This cross shaft turns the two arms that raise a sewer camera, 300 a year, with dry gas in the middle and dirty water at both ends; positions are millimetres from its middle. Bearings of 17 mm bore lie at 33 to 38 on each side, 17 mm lip seals at 40.7 to 47.7, and arms with 15 mm bores and 5 mm keyways at 50 to 61, each held by an M6 end screw. A bronze worm wheel with a conical bore of 12 degrees a side, 18.6 mm wide at −5.5 and 23 at +4.8, must slip on the shaft at about 26 N m; washers, a disc spring and an M18 × 0.75 nut between −7 and −23.4 press it toward the wide end with 3,900 N.

The wheel has to slip, yet stay centred on its worm, and a cone does both. I turn the shaft from 420 stainless, harden the cone and the two seal tracks, and grind cone, tracks and bearing seats between centres so that they share one axis.

The cone grows from 18.4 to 22.7 mm over 10 mm. Beside it a seat 18 mm in diameter carries the washers and the nut's thread, so the spring's force closes within the shaft and never reaches the bearings.

From there the diameters fall toward both ends: 17 mm for the bearings, 16.92 for the seal tracks, 15 for the arms. Each part slides on from its own end, and a 20 degree cone spreads the seal's lip. A circlip groove outside each bearing locates the shaft.

The keyseats are the weak sections. If one arm took all 26 N m, a core of about 12 mm would see some 80 MPa of shear, which counts as about 140 MPa against a yield of 500.

The model, in build123d:

```python
"""Lift shaft."""

import math
from functools import cache
from build123d import *

PITCH = {2: 0.4, 2.5: 0.45, 3: 0.5, 4: 0.7, 5: 0.8, 6: 1, 8: 1.25, 12: 1.75}
LEAD_IN = 0.5
SLIP = 0.03  # taken off a shaft for a slip fit
TRACK = 0.08  # taken off a lip seal's track, h11, so that a bearing passes over it freely
KEY_DEPTH = {5: (3, 2.3)}  # in the shaft, in the hub
ARM_X = 50
LIFT_BEARING, LIFT_BEARING_X, LIFT_SEAL = (17, 26, 5), 33, (17, 28, 7)  # 6803
LIFT_SHAFT_X, ARM_SEAT_D, ARM_KEY, ARM_KEY_X = 61, 15, (5, 10), 55.3
LIFT_CONE, LIFT_CONE_D, LIFT_CONE_X = 12, 18.4, (-6, 4)  # half angle, small end, and both ends from the middle plane
LIFT_THREAD = (18, 0.75)
LIFT_THREAD_X = (-25, -12)
LIFT_RELIEF = (16.5, 3)


def frame(origin, x, z):
    return Plane(origin, x_dir=x, z_dir=z).location


def seats(face, at, spots):
    """Places on the face that looks along `face`; the spots give the other two coordinates, in x, y, z order."""
    i = "XYZ".index(face[1])
    normal = tuple(int(face[0] + "1") * (k == i) for k in range(3))
    return [frame((*s[:i], at, *s[i:]), (0, 1, 0) if i == 0 else (1, 0, 0), normal) for s in spots]


def prism(sketch, axis, start, end, mode=Mode.ADD):
    """Extrudes a sketch between two coordinates: drawn in (y, z) for X, (x, z) for Y and (x, y) for Z."""
    plane = {"X": Plane.YZ.offset(start), "Y": Plane.XZ.offset(-start), "Z": Plane.XY.offset(start)}[axis]
    way = Vector(*(float(a == axis) for a in "XYZ"))
    return extrude(plane * sketch, end - start, dir=way, mode=mode)


def section(points):
    """Half the section of a round piece, as (radius, z); a third number chamfers that corner."""
    corners = []
    for before, p, after in zip(points[-1:] + points, points, points[1:] + points[:1]):
        here = Vector(p[:2])
        corners += [here + (Vector(q[:2]) - here).normalized() * p[2] for q in (before, after)] if len(p) > 2 and p[2] else [here]
    return Face(Wire.make_polygon([(c.X, 0, c.Y) for c in corners]))


def sink(*points):
    add(Solid.revolve(section(list(points)), 360, Axis.Z), mode=Mode.SUBTRACT)


def point_of(d):
    return d / 2 / math.tan(math.radians(70))


def tapped(m, depth, pitch=None):
    """A blind thread, with the tap drill running on below it."""
    pitch = pitch or PITCH[m]
    core, deep = m - pitch, depth + 1.5 * pitch + 0.2
    sink((0, 0), (m / 2, 0), (m / 2, -depth), (core / 2, -depth), (core / 2, -deep), (0, -deep - point_of(core)))


def keyseat(d, z, key, side=1):
    """Mills the seat of a key into the +x or -x side of a shaft that lies along z."""
    width, length = key
    with BuildSketch() as slot:
        with Locations((0, z)):
            SlotOverall(length, width, rotation=90)
    prism(slot.sketch, "X", side * (d / 2 - KEY_DEPTH[width][0]), side * (d / 2 + 1), Mode.SUBTRACT)


CONE_SLOPE = math.tan(math.radians(LIFT_CONE))
SHAFT_CONE = [(LIFT_CONE_D / 2 + (x - LIFT_CONE_X[0]) * CONE_SLOPE, x) for x in LIFT_CONE_X]
LIFT_COLLAR_X, LIFT_CLIP_X, LIFT_TRACK_X, LIFT_CLIP = LIFT_CONE_X[1] + 2, LIFT_BEARING_X + LIFT_BEARING[2], ARM_X - 2.7, (16.2, 2.3, 3.8, 1)


@cache
def make_lift_shaft():
    """In the middle the clutch's thread and cone; toward each end: bearing seat, circlip groove to DIN 471, seal track, a 20 degree cone that leads the seal on, arm seat."""
    r, seat, track, end, groove = LIFT_BEARING[0] / 2, (LIFT_THREAD[0] - SLIP) / 2, (LIFT_SEAL[0] - TRACK) / 2, (ARM_SEAT_D - SLIP) / 2, LIFT_CLIP[0] / 2
    start, relief, collar = LIFT_THREAD_X[0], LIFT_RELIEF[0] / 2, SHAFT_CONE[1][0]
    middle = [(r, start - LIFT_RELIEF[1]), (relief, start - LIFT_RELIEF[1]), (relief, start), (seat, start, 0.3), (seat, LIFT_CONE_X[0] - 0.4), *SHAFT_CONE, (collar, LIFT_COLLAR_X, 0.5), (r, LIFT_COLLAR_X)]
    half = [(r, LIFT_CLIP_X), (groove, LIFT_CLIP_X), (groove, LIFT_CLIP_X + 1.1), (track, LIFT_CLIP_X + 1.1), (track, LIFT_TRACK_X), (end, ARM_X),
            (end, LIFT_SHAFT_X, LEAD_IN), (0, LIFT_SHAFT_X)]
    with BuildPart() as shaft:
        revolve(section([*[(p[0], -p[1], *p[2:]) for p in reversed(half)], *middle, *half]), Axis.Z)
        for s, face in ((1, "+Z"), (-1, "-Z")):
            keyseat(ARM_SEAT_D, s * ARM_KEY_X, ARM_KEY)
            with Locations(*seats(face, s * LIFT_SHAFT_X, [(0, 0)])):
                tapped(6, 12.2)
    return shaft.part


result = make_lift_shaft()
```
